- Gives a rigid prosthetic thumb its gripping surface, against fingertips, keys, cups and bag handles.
- Datum: the thumb's own frame, x along its length with the tip toward −x, z toward the gripping side.
- The thumb's bed starts near x = −76 and falls to z = −26.6 near x = −84. It then rises to −24.4 at x = −93 and runs out at the tip, x = −101.
- The bed has a slot 4.1 mm wide from x = −82 to −92, with its floor at z = −27.25.
- The thumb's skin on the gripping side lies at z = −20.8 at x = −77, −17.6 at −87 and −21.2 at −98.6. The thumb is 17.6 mm wide at x = −77 and 13.4 near the tip.
- Up to 50 N presses on it, also sideways.
- Skin grease, household grit and splashes.
- 20 a year.

A grip needs a surface that yields and doesn't slide, and skin grease rules out rubbers that swell in it. I choose NBR, pressed in a two-plate mould. The shape has no deep undercut, so a simple mould is enough for so few pieces.

The pad fills the bed and stands about 0.2 mm proud of the thumb, so the rubber touches first. Over the middle it is some 8 mm thick and can settle round an edge.

The glue carries the sideways push in shear: 50 N on some 350 mm² of bed is 0.14 MPa, which a sound bond to rubber holds easily. A rib 4 mm wide and 10 long sits in the slot with 0.05 mm of play a side. It places the pad while the bond sets; its flank, some 14 mm² of soft rubber, is too small to take 50 N by itself. The bed is sloped, so the rib stands about 2.5 mm high toward the tip and less than 1 mm at the other end.

Staggered diamond pits roughen the face. They are 1 mm across, 0.3 deep and 1.8 apart, and their centres stay 0.8 mm inside the pad's border, which keeps the edge whole.

The model, in CadQuery:

```python
"""Thumb pad."""

import math
import cadquery as cq

PAD_SWELL = 0.45  # the pad stands half of this proud of the thumb
DIMPLE_D, DIMPLE_PITCH = 1, 1.8
THUMB_ROWS = [(-24, -5, -14, -5, 9.6, 4, 4), (-28, -8, -10.4, -12, 10.2, 4, 3.4), (-31, -10.2, -11.6, -20.5, 10.2, 4, 3), (-34, -11.3, -18, -27, 10.2, 4, 3), (-39, -12.9, -31, -31.2, 10.1, 3.8, 3), (-43, -14.4, -37, -32.8, 10, 3.7, 3),
              (-49, -17.7, -45, -34.6, 9.8, 3.6, 3), (-60, -21.6, -58, -36, 9.4, 3.2, 3), (-69, -22.4, -69, -36.6, 9, 2.9, 3), (-77, -20.8, -78, -37.4, 8.8, 2.8, 3.6), (-87, -17.6, -87, -37.4, 8.6, 2.6, 4), (-94, -18.9, -94, -34.8, 7.7, 2.6, 4),
              (-98.6, -21.2, -99, -32, 6.7, 2.6, 3.8), (-101, -24.1, -101.6, -29, 4.5, 2.6, 3)]
THUMB_PAD = [(-74, -15, 0), (-76, -22, 2), (-82, -27.2, 6), (-93, -24.4, 20), (-99, -23.8, 5), (-108, -25.5, 0), (-108, -12, 0)]


def outline(corners):
    """A closed side view from corners (x, z, radius), the first one sharp, at y = 12."""
    side = cq.Workplane("XZ", origin=(0, 12, 0)).moveTo(*corners[0][:2])
    for before, corner, after in zip(corners, corners[1:], [*corners[2:], corners[0]]):
        p, radius = cq.Vector(*corner[:2]), corner[2]
        if not radius:
            side = side.lineTo(p.x, p.y)
            continue
        a, b = (cq.Vector(*before[:2]) - p).normalized(), (cq.Vector(*after[:2]) - p).normalized()
        half = math.acos(a.dot(b)) / 2
        start, end = p + a * (radius / math.tan(half)), p + b * (radius / math.tan(half))
        middle = p + (a + b).normalized() * (radius * (1 / math.sin(half) - 1))
        side = side.lineTo(start.x, start.y).threePointArc((middle.x, middle.y), (end.x, end.y))
    return side.close()


def both_sides(shape):
    return [shape, shape.mirror("XZ")]


def even(rows, count):
    """Rows at even steps, on curves that pass through the given ones and never overshoot them."""
    steps = [max(abs(v - u) for u, v in zip(a, b)) for a, b in zip(rows, rows[1:])]
    rates = [[(v - u) / h for u, v in zip(a, b)] for a, b, h in zip(rows, rows[1:], steps)]
    slopes = [rates[0], *([2 * p * q / (p + q) if p * q > 0 else 0 for p, q in zip(a, b)] for a, b in zip(rates, rates[1:])), rates[-1]]
    out = []
    for i in range(count):
        s, k = i * sum(steps) / (count - 1), 0
        while k < len(steps) - 1 and s > steps[k]:
            s, k = s - steps[k], k + 1
        t, h = s / steps[k], steps[k]
        out.append([(1 + 2 * t) * (1 - t) ** 2 * a + t * (1 - t) ** 2 * h * p + t * t * (3 - 2 * t) * b + t * t * (t - 1) * h * q for a, b, p, q in zip(rows[k], rows[k + 1], slopes[k], slopes[k + 1])])
    return out


def round_section(row, angle, grow=0.0):
    """The point of a limb's section at that angle from its second point."""
    xa, za, xb, zb, half, full_a, full_b = row
    a, b, c, s = cq.Vector(xa, 0, za), cq.Vector(xb, 0, zb), math.cos(angle), math.sin(angle)
    full = full_b if c > 0 else full_a
    reach = (abs(c) ** full + abs(s) ** full) ** (-1 / full)
    return (a + b) * 0.5 + (b - a).normalized() * (((b - a).Length / 2 + grow) * c * reach) + cq.Vector(0, (half + grow) * s * reach, 0)


def closed_curve(points):
    return cq.Wire.assembleEdges([cq.Edge.makeSpline(points, periodic=True, parameters=list(range(len(points) + 1)))])


def limb(rows, count=22):
    """A smooth solid through limb rows."""
    return cq.Solid.makeLoft([closed_curve([round_section(row, k * math.pi / 12) for k in range(24)]) for row in even(rows, count)])


def dimples(rows, inside):
    """Shallow diamonds in staggered lines round the first points of limb rows, within a solid."""
    rim = [cq.Vector(*polar(2 * DIMPLE_D / 3, 90 * k), 0.1) for k in range(4)]
    tip = cq.Vector(0, 0, -0.3)
    sides = [rim, *([rim[k], rim[k - 1], tip] for k in range(4))]
    diamond = cq.Solid.makeSolid(cq.Shell.makeShell([cq.Face.makeFromWires(cq.Wire.makePolygon(corners, close=True)) for corners in sides]))
    pits, centres, last, line, middle = [], [], None, 0, math.pi
    rows = even(rows, 400)[:345]
    for row, after in zip(rows, rows[1:]):
        here = round_section(row, middle)
        if not inside.isInside(here) or last is not None and (here - last).Length < 0.85 * DIMPLE_PITCH:
            continue
        last, line = here, line + 1
        run, due, before = 0, line % 2 * DIMPLE_PITCH / 2, here
        for angle in (middle + k * math.pi / 240 for k in range(130)):
            point = round_section(row, angle)
            run, before = run + (point - before).Length, point
            if run >= due and inside.isInside(point) and all((point - other).Length > 0.8 * DIMPLE_PITCH for other in centres):
                due, centres = run + DIMPLE_PITCH, [*centres, point]
                out = (round_section(after, angle) - point).cross(round_section(row, angle + 0.01) - round_section(row, angle - 0.01)).normalized()
                out = out * math.copysign(1, out.dot(round_section(row, angle, 1) - point))
                pit = diamond.moved(cq.Plane(origin=point, xDir=out.cross(cq.Vector(0, 1, 0)), normal=out).location)
                pits += both_sides(pit) if due > 1.2 * DIMPLE_PITCH else [pit]
    return pits


def polar(radius, degrees):
    return radius * math.cos(math.radians(degrees)), radius * math.sin(math.radians(degrees))


# A rib of the pad, in a slot of the thumb.
thumb_key = cq.Workplane("XY", origin=(-92, -2, -27.2)).box(10, 4, 4.2, centered=False)

rows = [(xa, za + PAD_SWELL / 2, xb, zb, half + PAD_SWELL / 2, *full) for xa, za, xb, zb, half, *full in THUMB_ROWS[8:]]
pad = (
    cq.Workplane(obj=limb(rows, count=12))
    .intersect(outline(THUMB_PAD).extrude(24))
    .union(thumb_key)
)
inside = outline(THUMB_PAD).offset2D(-0.8).extrude(24).solids().val()

result = cq.Workplane(obj=pad.val().cut(*dimples(rows, inside)).clean())
```
